This plate joins a force sensor to the foot beam above it, in a station where the operator stands in ski boots.

Take the sensor's axis as datum. The sensor is 100 across and 30 high, with four M8 threads, 13 deep, on an 80 circle at 45° to the beam. The beam is 80 wide, 40 high and 550 long, centred over the sensor. It has two slots for M8 nuts in its underside, 20 either side of its centreline.

The boot puts 1,000 N on the beam, anywhere from 145 ahead of the axis to 160 behind it. The beam's underside may be no more than 45 above the sensor's foot, because every millimetre raises the operator. Keep it light: it's part of what the sensor weighs. Dry laboratory. Four a year.

The sensor's threads lie 28.3 off the centreline and the beam's slots 20, so a plate has to carry the load across. I mill it from 6061 flat bar, 80 × 550 × 20.

A round seat of 106, 10 deep, sinks the sensor into the underside. The beam then lies 40 above the sensor's foot; without the seat it would be 50. Four countersunk M8 screws go down through the remaining 10, flush under the beam.

Eight M8 screws come up into the beam's slots, at 68 and 255 either side of the axis. On the heel the moment is 1,000 N × 0.16 = 160 N m. Over the sensor's screws, 56.6 apart, that is 1.4 kN in each of two.

Between the screw rows two pockets, 68 × 165 and 16 deep, leave side walls of 6 and a web of 4. They save almost 1 kg.

The model, in CadQuery:

```python
"""Sole plate."""

import cadquery as cq

CLEAR = {3: 3.4, 4: 4.5, 5: 5.5, 6: 6.6, 8: 9}
SINK = 2.24  # head of an ISO 10642 screw, in diameters
POCKET_R = 10  # corners of milled pockets
GRID = 40
POST = 2 * GRID
FOOT_L = 550
FOOT_SENSOR_D = 100
FOOT_SENSOR_PCD = 80
SOLE_T, SOLE_SEAT_D, SOLE_SEAT, SOLE_SCREW_Y = 20, FOOT_SENSOR_D + 6, 10, (68, 255)
SOLE_POCKET, SOLE_POCKET_Y = (68, 165, 16), 161.5

SOLE_SCREWS = [(x, s * y) for x in (-GRID / 2, GRID / 2) for y in SOLE_SCREW_Y for s in (-1, 1)]


def sole_pockets():
    return (
        cq.Workplane("XY")
        .pushPoints([(0, -SOLE_POCKET_Y), (0, SOLE_POCKET_Y)])
        .rect(SOLE_POCKET[0], SOLE_POCKET[1])
        .extrude(SOLE_POCKET[2])
        .edges("|Z")
        .fillet(POCKET_R)
    )


sole = (
    cq.Workplane("XY")
    .box(POST, FOOT_L, SOLE_T, centered=(True, True, False))
    .cut(cq.Workplane("XY").circle(SOLE_SEAT_D / 2).extrude(SOLE_SEAT))
    .cut(sole_pockets())
)

sole = (
    sole.faces(">Z")
    .workplane(origin=(0, 0, SOLE_T))
    .pushPoints(SOLE_SCREWS)
    .hole(CLEAR[8])
    .faces(">Z")
    .workplane(origin=(0, 0, SOLE_T))
    .polarArray(FOOT_SENSOR_PCD / 2, 45, 360, 4)
    .cskHole(CLEAR[8], SINK * 8, 90)
)

result = sole
```
